- Two of these, side by side on a mower's rear deck, tell it that rain is falling: water bridges them and a small current flows.
- Deck: plastic, 2.6 mm thick, with two 3.3 mm holes 12 mm apart.
- Under the deck each one takes a solder tag 0.3 mm thick and an M3 nut 2.4 mm high.
- Always outdoors, wet and dry by turns, with a small voltage across the pair. Hands and branches brush over it.
- No load beyond the nut's clamping.
- 120,000 a year.

A wet contact with a voltage on it corrodes, so I choose 304 stainless steel and passivate it. The head is 6.4 mm across. At 12 mm spacing that leaves a gap of 5.6 mm for water to bridge. It is 5 mm high with a domed top, so drops run off and nothing catches on it.

The shank is M3 and 9 mm long. Deck, tag and nut take 5.3 mm, which leaves 3.7 mm to start the nut on.

Turned from bar, more than half the steel would become chips. At 120,000 a year I have it headed from wire in several blows, and the thread rolled.

The part in build123d (millimetres):

```python
"""Rain electrode."""

import functools
from build123d import *

def turned(profile, at=(0, 0)):
    """A profile of (radius, z) revolved about an upright axis."""
    return Solid.revolve(Face(Wire.make_polygon([(r, 0, z) for r, z in profile])), 360, Axis.Z).moved(Pos(*at[:2]))


RAIN_HEAD, RAIN_SHANK = [(3.2, 0), (3.2, 2.6), (2.7, 4), (1.5, 4.8), (0, 5)], 9


@functools.cache
def make_rain_electrode():
    with BuildPart() as electrode:
        add(turned([(0, -RAIN_SHANK), (1.5, -RAIN_SHANK), (1.5, 0), *RAIN_HEAD]))
    return electrode.part


result = make_rain_electrode()
```
